A link is needed to push and pull the rolling carriage of a vacuum gate valve from its crank, with 43.5 mm between two 4 mm pins. The crank end works in a gap of 8.2 mm between two plates; the carriage end works in a slot 4.6 mm wide, with its pin 5 mm inside the carriage's rear face, and swings 26° to one side and 39° to the other of the direction of travel. Allow 500 N along the link for a carriage that stalls near the end of its run. It lives in high vacuum with only a film of PFPE on the pins, and 400 are made a year.

The two gaps call for two thicknesses: an 8 mm head for the crank and a 4 mm tongue for the carriage, with a 6 mm shank between. I mill all three from one 304 bar, 10 mm wide, so that both ends stay on the same middle plane.

The tongue's length comes from the swing. At 39° the edge of a 10 mm wide link meets the carriage's rear face 5 / cos 39° + 5 × tan 39° = 10.5 mm from the pin. The thin part therefore runs back 13 mm, and the thicker shank never reaches the slot.

Strength is no issue. Beside the hole in the tongue, 500 N acts on 4 × 6 = 24 mm², or 21 MPa, and the pin bears on its eye with 31 MPa.

The eyes are reamed for the pins and the link is tumbled, because a loose burr would end up in the vacuum.

CAD program (CadQuery, mm):

```python
"""Lower link."""

import cadquery as cq

LOWER_L = 43.5
LINK_W = 10
LINK_T = 8
SHANK_T, HEAD_L, TONGUE_T, TONGUE_L = 6, 9, 4, 13
LINK_PIN = 4
SIDES = (1, -1)


def link(length, width, thickness, pin):
    """A flat link from its first eye along x, about its middle plane."""
    return (
        cq.Workplane("XY")
        .moveTo(length / 2, 0)
        .slot2D(length + width, width)
        .pushPoints([(0, 0), (length, 0)])
        .circle(pin / 2)
        .extrude(thickness / 2, both=True)
    )


bar = link(LOWER_L, LINK_W, LINK_T, LINK_PIN)
for start, thickness in ((HEAD_L, SHANK_T), (LOWER_L - TONGUE_L, TONGUE_T)):
    for s in SIDES:
        bar = bar.cut(
            cq.Workplane("XY")
            .box(LOWER_L, 2 * LINK_W, LINK_T)
            .translate((start + LOWER_L / 2, 0, s * (thickness + LINK_T) / 2))
        )

result = bar
```
